How deep a gripper's needles go is set by where its pistons stop. This small part sits behind the piston and sets that point.

Datum: the piston's rear face. The piston is 15.6 mm across in a 16 mm bore, and has a socket 9 mm across and 1.9 mm deep in that face. Round its rear edge lies a split guide band, 16 x 14 x 4 mm, which must not slip off. An M3 x 10 countersunk screw passes through your part into the rod. A rubber ring, 12 x 9 x 1 mm, lies behind your part and needs centring. With the needles right out, the cylinder's floor is 2.1 mm behind the datum.

The stop takes 138 N at 8 bar. Two shallower versions must stop the piston 4 and 7 mm earlier, with no other change than the screw. We build 1,000 a year.

The rubber ring uses 1 mm of the 2.1 mm behind the piston, so the plate is 1 mm thick and 0.1 mm remains. The shallower versions are the same part at 5 and 8 mm. It is turned from aluminium bar, where a new thickness needs no new tool.

A hub, 8.95 mm across and 2 mm long, centres it. The socket is only 1.9 mm deep, so the hub seats first and the rim stays 0.1 mm off the piston. The clamp force therefore goes straight through the middle, and the rim closes the guide band's seat without pinching it.

Behind, a boss of 8.9 x 0.5 mm centres the rubber ring. The countersink starts in this boss and takes the screw's head 0.1 mm below its surface, so the rubber meets the floor before any metal does.

The part in CadQuery (millimetres):

```python
"""Spacer plate. z = 0 is the face on which the rear bumper lies."""

import cadquery as cq

MOUTH, SMALL_EDGE = 0.3, 0.2  # chamfers at holes and on small edges
M3_CLEAR = 3.4
SUNK_HEAD_D = 6.72  # ISO 10642 M3
BUMPER_BORE = 9
SPACER_T = 1  # 5 thick stops the piston 4 mm earlier, and 8 thick 7 mm, each with a longer screw
HUB_SOCKET = 9
HUB_PLAY = 0.05
HUB_L = 2
BOSS_D, BOSS_L = BUMPER_BORE - 0.1, 0.5  # centres the rear bumper
PISTON_D = 15.6
SCREW_SUNK = 0.1

plate = (
    cq.Workplane("XY")
    .circle(PISTON_D / 2)
    .extrude(SPACER_T)
    .edges("%CIRCLE")
    .chamfer(SMALL_EDGE)
    .faces(">Z")
    .workplane()
    .circle((HUB_SOCKET - HUB_PLAY) / 2)
    .extrude(HUB_L)
    .faces(">Z")
    .edges()
    .chamfer(MOUTH)
    .faces("<Z")
    .workplane()
    .circle(BOSS_D / 2)
    .extrude(BOSS_L)
    .faces("<Z")
    .workplane()
    .cskHole(M3_CLEAR, SUNK_HEAD_D + 2 * SCREW_SUNK, 90)
)

result = plate
```
